Wanted: the trailing arm of a sprung wheel pair inside a rubber track. Datum is the wheel axle's centre, u to the rear, v up, in mm.

- Wheel axle: 15 mm, in two 6002 bearings (32 outside, 9 wide) whose inner faces are 24 apart.
- Pivot at (-70, 50): a 12 mm pin with two flanged plain bushes, 14 outside, 9 long, flange 20 x 1 nominal, 0.9 thick in fact.
- Frame plates stand 44 apart, inside to inside, with the arm between them.
- Shock absorber: lower eye at (-10, 42), 15.6 wide, 17 across, for an 8 x 40 pin; upper eye on the frame at (-35, 149). It pushes with up to 950 N.
- A fixed 12 mm frame pin at (-40, 26) must end the swing at 5° down and 12° up, with up to 1.9 kN.
- Wheel load up to 1030 N, at worst all on one wheel, 46 from the middle.
- Wet soil. 120 a year.

Bearings, pivot, eye and stop all lie within 90 mm, so one milled block of 6061 is simpler than a welded arm and holds the bores parallel. I make hub and pivot boss 42 wide; with the bush flanges that nearly fills the 44 between the plates and guides the arm sideways.

The hub has a 31.98 seat, 9 deep, in each face, with a 28 bore between them. One wheel carrying everything loads the outer bearing with 1030 x 62.5 / 33 = 1.95 kN, under its 2.85 kN static rating.

The shock absorber's eye sits in a 16 mm fork between two 13 mm cheeks, so its push stays central. The 8 mm pin is pressed through both, and bears with 950 / (8 x 24) = 4.9 MPa. Its hole is reamed before the fork is opened.

Between hub and pivot a single 13 mm web is enough. An arc slot 12.2 wide in it takes the frame pin, and its two ends are the stops.

The part in CadQuery (millimetres):

```python
"""Swing arm."""

import math
import cadquery as cq

BEARINGS = {688: (8, 16, 5), 6802: (15, 24, 5), 6805: (25, 37, 7), 6002: (15, 32, 9), 6005: (25, 47, 12)}
TIGHT = 0.02
ARM_PIVOT = (-70, 50)
ARM_LUG = (-10, 42)
ARM_STOP = (-40, 26)
SWING = (-5, 12)  # droop and bump, from where the robot's weight holds the arms
ARM_W, ARM_WEB, ARM_HUB_D, ARM_BOSS_D, ARM_LUG_D, FORK_FLOOR = 42, 13, 42, 24, 24, 30
FRAME_PIN_D = 12
SHOCK_PIN = (8, 40)
WHEEL_BEARING = 6002


def polar(r, degrees):
    return r * math.cos(math.radians(degrees)), r * math.sin(math.radians(degrees))


def shifted(centre, offset):
    return centre[0] + offset[0], centre[1] + offset[1]


def wrap(circles, z):
    """The outline, at height z, that a band takes round circles (centre, radius), listed counter-clockwise."""
    normals = []
    for (a, ra), (b, rb) in zip(circles, circles[1:] + circles[:1]):
        x, y = b[0] - a[0], b[1] - a[1]
        normals.append(math.degrees(math.atan2(y, x) - math.acos((ra - rb) / math.hypot(x, y))))
    centre, r = circles[0]
    outline = cq.Workplane("XY", origin=(0, 0, z)).moveTo(*shifted(centre, polar(r, normals[-1])))
    for k, (centre, r) in enumerate(circles):
        after, r_after = circles[(k + 1) % len(circles)]
        turn = (normals[k] - normals[k - 1]) % 360
        if 1e-3 < turn < 359:
            outline = outline.threePointArc(
                shifted(centre, polar(r, normals[k - 1] + turn / 2)),
                shifted(centre, polar(r, normals[k])),
            )
        outline = outline.lineTo(*shifted(after, polar(r_after, normals[k])))
    return outline.close()


ARM_BUSH = (14, 9, 20, 1)  # outside, length, flange, its thickness
FORK_GAP = ARM_W - 2 * ARM_WEB  # between the two cheeks that carry the shock absorber's lower eye


def swing_arm_outline():
    return wrap(
        [
            ((0, 0), ARM_HUB_D / 2),
            (ARM_LUG, ARM_LUG_D / 2),
            (ARM_PIVOT, ARM_BOSS_D / 2),
            (shifted(ARM_STOP, (-2, -12)), 13),
        ],
        -ARM_W / 2,
    )


def fork_outline():
    """Hub and fork, as wide as the frame allows."""
    return wrap([((0, 0), ARM_HUB_D / 2), (ARM_LUG, ARM_LUG_D / 2)], -ARM_W / 2)


def stop_slot():
    """The stop pin runs in it from one end of the swing to the other."""
    x, y = ARM_STOP[0] - ARM_PIVOT[0], ARM_STOP[1] - ARM_PIVOT[1]
    r, rest = math.hypot(x, y), math.degrees(math.atan2(y, x))
    start, end = rest - SWING[1], rest - SWING[0]
    middle = (start + end) / 2
    half = (FRAME_PIN_D + 0.2) / 2

    def at(radius, degrees):
        return shifted(ARM_PIVOT, polar(radius, degrees))

    return (
        cq.Workplane("XY", origin=(0, 0, -ARM_W / 2))
        .moveTo(*at(r + half, start))
        .threePointArc(at(r + half, middle), at(r + half, end))
        .threePointArc(shifted(at(r, end), polar(half, end + 90)), at(r - half, end))
        .threePointArc(at(r - half, middle), at(r - half, start))
        .threePointArc(shifted(at(r, start), polar(half, start - 90)), at(r + half, start))
        .close()
    )


_, outer, width = BEARINGS[WHEEL_BEARING]

web = swing_arm_outline().extrude(ARM_WEB).cut(stop_slot().extrude(ARM_WEB))
fork = fork_outline().extrude(ARM_W)
gap = cq.Workplane("XY", origin=(ARM_LUG[0], FORK_FLOOR, 0)).box(
    ARM_HUB_D, ARM_HUB_D, FORK_GAP, centered=(True, False, True)
)
boss = cq.Workplane("XY", origin=(0, 0, -ARM_W / 2)).pushPoints([ARM_PIVOT]).circle(ARM_BOSS_D / 2).extrude(ARM_W)

arm = (
    web.union(fork)
    .cut(gap)
    .union(boss)
    .copyWorkplane(cq.Workplane("XY", origin=(0, 0, ARM_W / 2)))
    .cboreHole(outer - 4, outer - TIGHT, width)
    .pushPoints([ARM_PIVOT])
    .hole(ARM_BUSH[0])
    .pushPoints([ARM_LUG])
    .hole(SHOCK_PIN[0] - TIGHT)
    .copyWorkplane(cq.Workplane("XY", origin=(0, 0, -ARM_W / 2)))
    .circle((outer - TIGHT) / 2)
    .cutBlind(width)
)

result = arm
```
